The raked tip of a sailplane-like wing is a light frame under film. This is its outermost rib, 1,850 mm from the tip's root. Measure x aft from the wing's leading-edge datum and z from the mid-plane of the bows.

- Two flat bows, 3 mm thick, outline the tip. Here the front one spans x = 705 to 794 and the rear one 1,076 to 1,114. Both have a notch 6.2 mm wide for this rib: the front one's runs from its rear edge forward to x = 778, the rear one's from its front edge aft to x = 1,086. Two gussets of the rear bow, in its plane and as thick, run forward beside the rib to about x = 985.
- The film stands about 40 mm above and 13 mm below the bows at its fullest, and comes down to them at both ends.
- A 25 mm carbon spar crosses at x = 837, z = 17.4, raked 38° to the rib's normal. It ends just beyond.
- The rib carries about 10 N of lift at 2 g and keeps the bows level with each other.
- The film's angle changes at this rib.
- -70 °C. Every gram here acts at the end of the wing.
- Four a year.

For 10 N, 6 mm rigid foam is ample, and a laser cuts the outline with its slots in one pass.

The front forks over the bow: a slot 3.2 mm high lets two lips reach along it, about 50 mm above and 40 mm below. That gives the glue length where the film bends down. The upper lip runs 12 mm further forward than the lower. At the back the rib thins to about 7 mm and enters a notch in the rear bow.

The raked spar needs an oblong hole, 36.8 mm long and 25.3 high: 25.3 / cos 38° plus 6 × tan 38° for the rib's thickness. About 8 mm of foam remains above it and 17 mm below.

The film arrives at one angle and leaves at another, so the outline stays inside both surfaces. There are no lightening holes. The only room is a short stretch behind the spar, and opening it would save less than 2 g.

The part in build123d (millimetres):

```python
"""Tip rib d. X points forward from the wing's leading-edge datum, so the brief's x is -X here. In the sketch and the finished rib, Y is the brief's z, and Z runs through the rib's thickness from its middle. In tip_corners and KNEE, Y runs outboard from the tip's root, and Z is the brief's z."""

import math
from build123d import *

GLUE = 0.1
SEAT = 0.15
BLEND, BLEND_MOST = 0.42, 45  # share of its shorter side that rounds each corner of a wing section, and the longest such stretch
RIB_T = 6
RIB_RIM = 13
RIB_STRUT = 9
CHORD = 1280
MID_RISE = 2.3
OUTER_RISE = 3.2
END_CHORD = 885
END_NOSE = -30
PANEL_GAP = 8
SPAR_X, CENTRE_SPAR_Z = -0.3 * CHORD, 36
TIP_SPAR = (36, 0.5)
MID_LAP = 300
OUTER_LAP = 200
MID_SPAR_Z = CENTRE_SPAR_Z + (MID_LAP / 2 + PANEL_GAP) * math.tan(math.radians(MID_RISE))
OUTER_SPAR_Z = MID_SPAR_Z + (OUTER_LAP / 2 + PANEL_GAP) * math.tan(math.radians(OUTER_RISE))
TIP_ROWS = [(0, END_NOSE, END_NOSE - END_CHORD), (320, -32, -878), (640, -48, -862), (950, -105, -874), (1270, -232, -934), (1580, -438, -1018), (1850, -705, -1114), (2060, -965, -1200), (2200, -1168, -1262), (2290, -1290, -1320)]
TIP_RISE = 1.4
TIP_RIB_ROWS = (0, 3, 5, 6)
KNEE_Y = 1270
RAKE = 38
RAKED_SPAR = (25, 0.5)
TIP_HIGH, TIP_LOW, BOW_T, BOW_FRONT, BOW_REAR, BOW_SLOT = 0.102, 0.034, 3, 60, 36, 10
TIP_VENT_ROW = 8
TIP_LANDS = [(12, 42), (12, 42), (14, 18), (14, 14), (8, 10)]  # how far the film lies flat on the front and the rear bow, at each rib and at the vent, the open outer end of the last film
LAND_BLEND, RIB_LIPS = 6, (4, 16)  # the film's bend onto a bow, and how far the upper and the lower lip of a tip rib end behind it


def heights(section, x):
    """The lower and the upper surface at x."""
    found = [a.Y + (b.Y - a.Y) * (x - a.X) / (b.X - a.X) for a, b in zip(section[0], section[0][1:]) if min(a.X, b.X) <= x < max(a.X, b.X)]
    return min(found), max(found)


def outline(points):
    """A polygon, whichever way round its corners run."""
    points = [tuple(p)[:2] for p in points]
    turn = sum(a[0] * b[1] - b[0] * a[1] for a, b in zip(points, points[1:] + points[:1]))
    with BuildSketch() as shape:
        Polygon(*(points if turn > 0 else points[::-1]), align=None)
    return shape.sketch


def window(points, radius=4):
    """An opening in a truss whose struts have these middle lines."""
    with BuildSketch() as opening:
        add(outline(points))
        offset(amount=-RIB_STRUT / 2, kind=Kind.INTERSECTION)
        fillet(opening.vertices(), radius)
    return opening.sketch


def truss(section, front, rear, count, rim=RIB_RIM):
    """The openings of one stretch of a rib: a single four-sided one, or triangles between that many diagonals."""
    steps = [front + (rear - front) * k / max(count, 1) for k in range(max(count, 1) + 1)]
    nodes = [((x, heights(section, x)[0] + rim - RIB_STRUT / 2), (x, heights(section, x)[1] - rim + RIB_STRUT / 2)) for x in steps]
    if not count:
        return [window([*nodes[0], *nodes[1][::-1]])]
    zigzag = [nodes[0][1], *(pair[k % 2] for k, pair in enumerate(nodes)), nodes[-1][1 - count % 2]]
    return [window(zigzag[k : k + 3]) for k in range(count + 1)]


def plate(sketch, thickness, holes=()):
    """A flat piece about its middle plane, with round holes (x, y, diameter)."""
    with BuildPart() as flat:
        extrude(Plane.XY.offset(-thickness / 2) * sketch, amount=thickness, dir=(0, 0, 1))
        for x, y, d in holes:
            with Locations((x, y, 0)):
                Cylinder(d / 2, 2 * thickness, mode=Mode.SUBTRACT)
    return flat.part


def seat(size):
    """The hole that a tube is bonded in."""
    return size[0] + 2 * SEAT


def skew_seat(size, angle, thickness):
    """The hole for a tube that crosses a rib at an angle."""
    angle = math.radians(angle)
    with BuildSketch() as hole:
        SlotOverall(seat(size) / math.cos(angle) + thickness * math.tan(angle), seat(size)) if angle else Circle(seat(size) / 2)
    return hole.sketch


TIP_STATIONS = {1: [0, 0.05, 0.17, 0.38, 0.68, 1], -1: [0, 0.09, 0.42, 1]}  # the corners of the upper and the lower surface, along the chord


def tip_rise(face, u):
    """The height of a tip's upper (1) or lower (-1) surface over the bows, as a share of the chord."""
    return math.sqrt(u) * (1 - u) * (TIP_HIGH / 0.385 if face > 0 else TIP_LOW * (1 - 0.6 * u) / 0.317)


def tip_corners(k, face):
    """The corners of a tip's section at rib k, with a flat land over each bow. They run forward over the top, and aft below."""
    y, lead, trail = TIP_ROWS[(*TIP_RIB_ROWS, TIP_VENT_ROW)[k]]
    front, rear = lead - TIP_LANDS[k][0], trail + TIP_LANDS[k][1]
    points = [(front + BOW_FRONT, 0), *((front + u * (rear - front), (front - rear) * tip_rise(face, u)) for u in TIP_STATIONS[face]), (rear - BOW_FRONT, 0)]
    return [Vector(x, y, face * (z + BOW_T / 2)) for x, z in points[::-face]]


def tip_contour(bay, face, y, depth):
    """A bay's film at a station, moved inward by depth: the ends of its straights, and the corner and weight of each arc between them. The bends are round, and the station cuts them aslant."""
    inboard, outboard = tip_corners(bay, face), tip_corners(bay + 1, face)
    lines = [(b - a).normalized() for a, b in zip(inboard, outboard)]
    sides = [b - a for a, b in zip(outboard, outboard[1:])]
    inward = [line.cross(side).normalized() for line, side in zip(lines, sides)]
    at = lambda k, shift: Vector((point := inboard[k] + shift).X, point.Z) + Vector(lines[k].X, lines[k].Z) * ((y - point.Y) / lines[k].Y)
    points, arcs = [at(0, inward[0] * depth)], []
    for k in range(1, len(sides)):
        half, turn = math.radians(inward[k - 1].get_angle(inward[k])) / 2, math.copysign(1, inward[k - 1].dot(sides[k]))
        widths = [side.cross(lines[k]).length for side in sides[k - 1 : k + 1]]
        reach = min(BLEND * min(widths), BLEND_MOST if turn > 0 else LAND_BLEND) - turn * depth * math.tan(half)
        corner = at(k, (inward[k - 1] + inward[k]).normalized() * (depth / math.cos(half)))
        points += [corner + Vector(side.X, side.Z) * (way * reach / width) for way, side, width in zip((-1, 1), sides[k - 1 :], widths)]
        arcs.append((corner, math.cos(half)))
    return [*points, at(-1, inward[-1] * depth)], arcs


def tip_section(first, second):
    """The face between two contours."""
    with BuildSketch() as shape:
        with BuildLine():
            for points, arcs in (first, second):
                for a, b in zip(points[::2], points[1::2]):
                    Line(a, b)
                for a, b, (corner, weight) in zip(points[1::2], points[2::2], arcs):
                    Bezier(a, corner, b, weights=[1, weight, 1])
            for one, other in zip(*(sorted((points[0], points[-1]), key=lambda point: point.X) for points, _ in (first, second))):
                Line(one, other)
        make_face()
    return shape.sketch


def tip_rib_y(k):
    return TIP_ROWS[k][0] + RIB_T / 2 * (not k)


def tip_rib_ends(k):
    """Where a tip rib ends, in the slots of the two bows."""
    (_, front), (_, rear) = bow_edges(1)[k], bow_edges(2)[k]
    return front + BOW_SLOT + 6, rear - BOW_SLOT


def bow_edges(column):
    """Outer and inner edge of the front bow (column 1) or the rear bow (2) at each station. They meet at the last one."""
    edges = []
    for k, row in enumerate(TIP_ROWS):
        before, after = TIP_ROWS[max(k - 1, 0)], TIP_ROWS[min(k + 1, len(TIP_ROWS) - 1)]
        stretch, chord = math.hypot(1, (after[column] - before[column]) / (after[0] - before[0])), row[1] - row[2]
        share = 0.5 if row is TIP_ROWS[-1] else 0.45
        edges.append((row[column], row[1] - min(BOW_FRONT * stretch, share * chord) if column == 1 else row[2] + min(BOW_REAR * stretch, share * chord)))
    return edges


def tip_spar_z(y):
    """The tip spar runs on in line with the outer panel's."""
    return OUTER_SPAR_Z / math.cos(math.radians(TIP_RISE)) - y * math.tan(math.radians(TIP_RISE))


KNEE = Vector(SPAR_X, KNEE_Y, tip_spar_z(KNEE_Y))
bay = 3
spans = 0

y, (front, rear) = tip_rib_y(TIP_RIB_ROWS[bay]), tip_rib_ends(TIP_RIB_ROWS[bay])
cuts = [(max(bay - 1, 0), y - RIB_T / 2), (bay, y + RIB_T / 2)] + [(bay - 1, y)] * (bay > 0)
section = ([Vector(p.X, p.Z) for face in (1, -1) for p in tip_corners(bay, face)[1:-1]], None)
if y < KNEE_Y:
    x, z, clear, tail, hole = SPAR_X, tip_spar_z(y), 30, 170, skew_seat((TIP_SPAR[0] + GLUE / 2,), 0, RIB_T)
else:
    x, z, clear, tail, hole = SPAR_X - (y - KNEE_Y) * math.tan(math.radians(RAKE)), KNEE.Z, 42, 130, skew_seat(RAKED_SPAR, RAKE, RIB_T)
with BuildSketch() as shape:
    with Locations((rear, 0)):
        for lip, half in zip(RIB_LIPS, (Align.MIN, Align.MAX)):
            Rectangle(tip_contour(bay, -1, y + RIB_T / 2, 0)[1][0][0].X - lip - rear, CHORD, align=(Align.MIN, half))
    for film, station in cuts:
        add(tip_section(*(tip_contour(film, face, station, 0) for face in (1, -1))), mode=Mode.INTERSECT)
    with Locations((front, 0)):
        Rectangle(CHORD, BOW_T + 2 * GLUE, align=(Align.MIN, Align.CENTER), mode=Mode.SUBTRACT)
    for stretch in [(x + clear, front - 25, int(y < KNEE_Y)), (x - clear, rear + tail, spans)] if spans else []:
        add(truss(section, *stretch, rim=13), mode=Mode.SUBTRACT)
    add(Pos(x, z) * hole, mode=Mode.SUBTRACT)

result = plate(shape.sketch, RIB_T)
```
